Five posts hold the two decks of a small quadcopter 22.0 mm apart, with the lower deck's upper face as datum. Each deck is 2 mm thick, and an M2.5 x 6 screw comes through it into each end of the post. Two of the posts stand 18.2 mm apart between centres, and a 14 mm lens barrel must pass between them. Camera supports 22.08 mm high are pinched between the same decks, so post height has to be held to 0.03 mm. The battery above presses with up to 8 N in a hard landing. The upper deck comes off often, outdoors and in the wet. At five to an aircraft we use 15,000 a year.

The lens limits the diameter: (18.2 − 14) leaves 4.2 mm for a post if the barrel is just to pass. I choose 4 mm round, which gives a 14.2 mm gap. With an M2.5 thread the wall is 0.75 mm; a 3 mm post would keep only 0.25 mm.

It is turned from 6061-T6 bar, which is light and holds a thread through repeated opening. Even if one post took the whole 8 N, its threaded section of 7.7 mm² would see about 1 MPa.

A 2.05 mm bore runs right through, and each end is tapped 5.5 mm deep. The screw enters by 6 − 2 = 4 mm, so it clamps before it reaches the end of the thread. The ends are faced to 22.0 mm within the 0.03 mm band, with only a 0.1 mm edge chamfer, to keep the seating ring wide. Tumbling takes off burrs, and red anodising protects the surface.

The model, in FreeCAD:

```python
"""Standoff."""

import FreeCAD as App
import Part
from FreeCAD import Vector

BAY = 22.0  # clear height between main plate and top plate
FRAME_THREAD = 2.5
STANDOFF_D, STANDOFF_BORE, STANDOFF_THREAD, STANDOFF_EDGE = 4.0, 2.05, 5.5, 0.1  # drilled through

post = Part.makeCylinder(STANDOFF_D / 2, BAY)
post = post.makeChamfer(STANDOFF_EDGE, [e for e in post.Edges if isinstance(e.Curve, Part.Circle)])
post = post.cut(Part.makeCylinder(STANDOFF_BORE / 2, BAY))

thread_r = FRAME_THREAD / 2
sink_r = thread_r + STANDOFF_EDGE
for z, up in ((BAY, Vector(0, 0, -1)), (0, Vector(0, 0, 1))):
    end = Vector(0, 0, z)
    post = post.cut(Part.makeCylinder(thread_r, STANDOFF_THREAD, end, up))
    post = post.cut(Part.makeCone(sink_r, thread_r, STANDOFF_EDGE, end, up))

result = post
Part.show(result)
```
